Right hind leg of a small walking horse; a crank carries it round seven times a second. Datum: the crank pin's axis, x up the leg, z outward from the leg's inner face (mm).

- Crank pin: 3.0 round, from z 0 to its head at z 5.9; free to turn.
- Guide rod: held by a 2.5 barbed pin, pushed in from inside at x 21.2, or at x 24.7 and 1 forward for a shorter stride. The rod needs its seat at z −4.3; the barbs catch 4.3 further out.
- Rubber foot: 14.5 across when free and 15.3 when stretched on its hub, on the inner face, centred at x −42.1 and adjustable 2 downward. It is held by a 3 mm screw from outside and has a square key, 4 wide and 1.2 high, against turning.
- Only the rubber may touch the floor, up to a lean of 21° either way.
- Load at the floor: 1.2 N down, 1 N along; falls of 0.7 m.
- 30,000 a year.

The leg is a flat lever with bosses on both faces, which ABS moulding gives in one shot, parted at the inner face. The plate is 2 mm thick and 11 mm wide at the ankle. The foot's load acts some 4.5 mm to one side, which bends the ankle to 1.2 × 4.5/7.5 = 0.7 MPa; falls decide, not running.

A boss 5.8 mm high, braced by crossed ribs, gives the crank pin a long 3.2 mm bore and keeps the leg from wobbling. The ribs end 6.6 mm out, on the flat of the plate, which reaches 6.7 mm. A cross rib of 7.2 mm would pass the flat by 0.5 mm and overhang the plate's rounded edge: an undercut in the mould. Two inner bosses give the guide rod its seat at z −4.3. Behind the catch their holes widen into one recess, 3.3 mm wide, so the barbs can open. The holes are 3.64 mm apart; widened singly, they would leave only 0.34 mm of ABS between them, too thin to fill reliably.

The screw passes a slot with 2 mm of travel. A groove behind it takes the key at any height.

The hoof ends at x −47.1, with corners of 2.3 mm radius. Leaning 21°, it reaches 6.9 mm below the foot's centre, against the stretched rubber's 7.65 mm. Sharp corners would reach 7.6 mm and leave nothing for wear.

The part in OpenSCAD (millimetres):

```openscad
// Hind leg right.

$fn = 96;
EPS = 0.01;
STEPS = 48;  // facets along each arc of the leg's outline
ROUND_STEPS = 12;  // facets across its rounded edge

DRAFT = 1.0;
LEAST_DRAFT = 0.6;
PLATE = 2.0;  // the leg's thickness
EDGE_R = 0.4;
RUN = 0.2;  // play of a moulded pivot
END_PLAY = 0.1;
LEAD_IN = 0.3;
CLEAR_3 = 3.3;
THROW = 6.0;
CRANK_ANGLE = 106;  // up from straight ahead
FRONT_X = 92.0;  // the guide rod's far pivot, so far ahead of the crank's shaft and level with it
ROD_LENGTH = 93.6;
PIVOT_D = 3.0;  // crank pin
// rod holes, up the hind leg and back
LONG_STRIDE = [21.2, 0];
SHORT_STRIDE = [24.7, -1];
FRONT_ARM = 26.0;
FRONT_SHANK = 37.0;
INNER_BOSS = 4.3;
BOSS_D = 6.0;
HIND_TOP_R = 8.0;
HIND_BOSS_D = 7.6;
HIND_BOSS_H = 5.8;
HIND_RIB = 6.6;  // the ribs end on the flat of the plate, clear of its rounded edge
HIND_ANKLE = [-35.5, 5.6];
HIND_SOLE = -47.1;
HOOF_HALF = 8.1;
HOOF_R = 2.3;
GRIP_BOSS_AT = -41.5;
GRIP_BOSS_D = 8.4;
GRIP_BOSS_H = 3.4;
GRIP_SLOT = 2.0;  // the grip can be lowered so far
GRIP_D = 14.5;
HUB_KEY = 4.0;
HUB_KEY_HIGH = 1.2;
ROLLER_D = 12.0;
PIN_SHANK_D = 2.5;
PIN_GRIP = 4.3;
PIN_BARB = 0.3;

function polar(r, degrees, about = [0, 0]) =
    [about.x + r * cos(degrees), about.y + r * sin(degrees)];

function bearing(a, b) = atan2(b.y - a.y, b.x - a.x);

// The angle of an arm on that pivot whose end a rod ties to the anchor.
function knee(pivot, arm, anchor, way) =
    let (span = norm(anchor - pivot))
    bearing(pivot, anchor) + way * acos((arm * arm + span * span - ROD_LENGTH * ROD_LENGTH) / (2 * arm * span));

FRONT_PIVOT = [FRONT_X, 0];
CRANK_PIN = polar(THROW, CRANK_ANGLE);
HIND_ANGLE = knee(CRANK_PIN, LONG_STRIDE.x, FRONT_PIVOT, 1);
FRONT_ANGLE = knee(FRONT_PIVOT, FRONT_ARM, CRANK_PIN, -1);
ROLLER_AT = polar(-FRONT_SHANK, FRONT_ANGLE, FRONT_PIVOT);
AXLE = ROLLER_D / 2 - ROLLER_AT.y;  // the height of the crank's shaft above the floor
GRIP_SET = (GRIP_D / 2 - AXLE - CRANK_PIN.y) / sin(HIND_ANGLE);  // at the top of its slot, the horse stands level
GRIP_SLOT_AT = GRIP_SET - GRIP_SLOT / 2;

// The points of a belt anticlockwise round circles [x, y, radius]; a negative radius is a hollow.
function belted(circles) =
    let (
        n = len(circles),
        ways = [for (k = [0 : n - 1])
            let (a = circles[k], b = circles[(k + 1) % n])
            bearing(a, b) - 90 - asin((b.z - a.z) / norm([b.x - a.x, b.y - a.y]))]
    )
    [for (k = [0 : n - 1])
        let (
            a = circles[k],
            from = ways[(k + n - 1) % n],
            turn = ((ways[k] - from) % 360 + 360) % 360 - (a.z < 0 ? 360 : 0)
        )
        for (i = [0 : STEPS]) polar(a.z, from + turn * i / STEPS, a)];

// A belted plate with its upper edge rounded.
module rounded_plate(circles, thick, r) {
    levels = concat([[0, 0]], [for (i = [0 : ROUND_STEPS])
        let (a = 90 * i / ROUND_STEPS) [r * (1 - cos(a)), thick - r * (1 - sin(a))]]);  // inset, height
    n = len(circles) * (STEPS + 1);
    top = (len(levels) - 1) * n;
    polyhedron(
        points = [for (l = levels)
            for (p = belted([for (c = circles) [c.x, c.y, c.z - l[0]]])) [p.x, p.y, l[1]]],
        faces = concat(
            [[for (i = [0 : n - 1]) i]],
            [[for (i = [n - 1 : -1 : 0]) top + i]],
            [for (l = [0 : n : top - n], i = [0 : n - 1])
                let (j = (i + 1) % n)
                each [[l + i, l + n + i, l + n + j], [l + i, l + n + j, l + j]]]
        ),
        convexity = 4
    );
}

// A round boss: d across at start, narrowing by the draft.
module stub(at, d, start, end, draft = 0) {
    long = abs(end - start);
    translate([at.x, at.y, start])
        mirror([0, 0, end < start ? 1 : 0])
            cylinder(h = long, r1 = d / 2, r2 = d / 2 - long * tan(draft));
}

// The cutter of a hole, running past both its ends.
module hole(at, d, start, end, draft = 0) {
    way = end < start ? -1 : 1;
    stub(at, d + 2 * EPS * tan(draft), start - way * EPS, end + way * EPS, draft);
}

// The lead-in of a hole that goes up (way 1) or down from that face.
module mouth(at, d, face, way) {
    hole(at, d + 2 * LEAD_IN, face, face + way * LEAD_IN, 45);
}

module slot(length, d) {
    hull()
        for (x = [-length / 2, length / 2])
            translate([x, 0]) circle(d = d);
}

module hub_groove() {
    translate([GRIP_SLOT_AT, 0, -EPS])
        linear_extrude(HUB_KEY_HIGH + END_PLAY + EPS)
            offset(r = 0.6)
                square([HUB_KEY + GRIP_SLOT + END_PLAY - 1.2, HUB_KEY + END_PLAY - 1.2], center = true);
}

module rib() {
    linear_extrude(2 * 0.55, center = true)
        polygon([
            [-HIND_RIB, PLATE],
            [HIND_RIB, PLATE],
            [HIND_BOSS_D / 2 - 0.5, HIND_BOSS_H - 0.8],
            [0.5 - HIND_BOSS_D / 2, HIND_BOSS_H - 0.8]
        ]);
}

// The barbs open in one recess behind both rod holes; two would leave too thin a web between them
module recess() {
    hull()
        for (at = [LONG_STRIDE, SHORT_STRIDE])
            translate(at) circle(r = (PIN_SHANK_D + RUN) / 2 + PIN_BARB);
}

ankle = HIND_ANKLE.x;
ankle_half = HIND_ANKLE.y;
shape = [
    [LONG_STRIDE.x, 0, HIND_TOP_R],
    [ankle, ankle_half + 3, -3],
    [HIND_SOLE + HOOF_R, HOOF_HALF - HOOF_R, HOOF_R],
    [HIND_SOLE + HOOF_R, HOOF_R - HOOF_HALF, HOOF_R],
    [ankle, -ankle_half - 3, -3]
];

difference() {
    union() {
        rounded_plate(shape, PLATE, EDGE_R);
        stub([0, 0], HIND_BOSS_D, PLATE, HIND_BOSS_H, DRAFT);
        for (turn = [0, 90])
            rotate([90, 0, turn]) rib();
        for (at = [LONG_STRIDE, SHORT_STRIDE])
            stub(at, BOSS_D, 0, -INNER_BOSS, DRAFT);
        translate([GRIP_BOSS_AT, 0, PLATE - EPS])
            linear_extrude(GRIP_BOSS_H - PLATE + EPS)
                slot(GRIP_SLOT, GRIP_BOSS_D);
    }
    hole([0, 0], PIVOT_D + RUN, 0, HIND_BOSS_H, -LEAST_DRAFT);
    mouth([0, 0], PIVOT_D + RUN, HIND_BOSS_H, -1);
    for (at = [LONG_STRIDE, SHORT_STRIDE])
        hole(at, PIN_SHANK_D, -INNER_BOSS, PLATE);
    translate([0, 0, PIN_GRIP - INNER_BOSS])
        linear_extrude(PLATE + INNER_BOSS - PIN_GRIP + EPS)
            recess();
    // The grip is set up or down in a slot, and keyed in a groove behind it
    hull()
        for (x = [-GRIP_SLOT / 2, GRIP_SLOT / 2])
            hole([GRIP_SLOT_AT + x, 0], CLEAR_3, 0, GRIP_BOSS_H, LEAST_DRAFT);
    hub_groove();
}
```
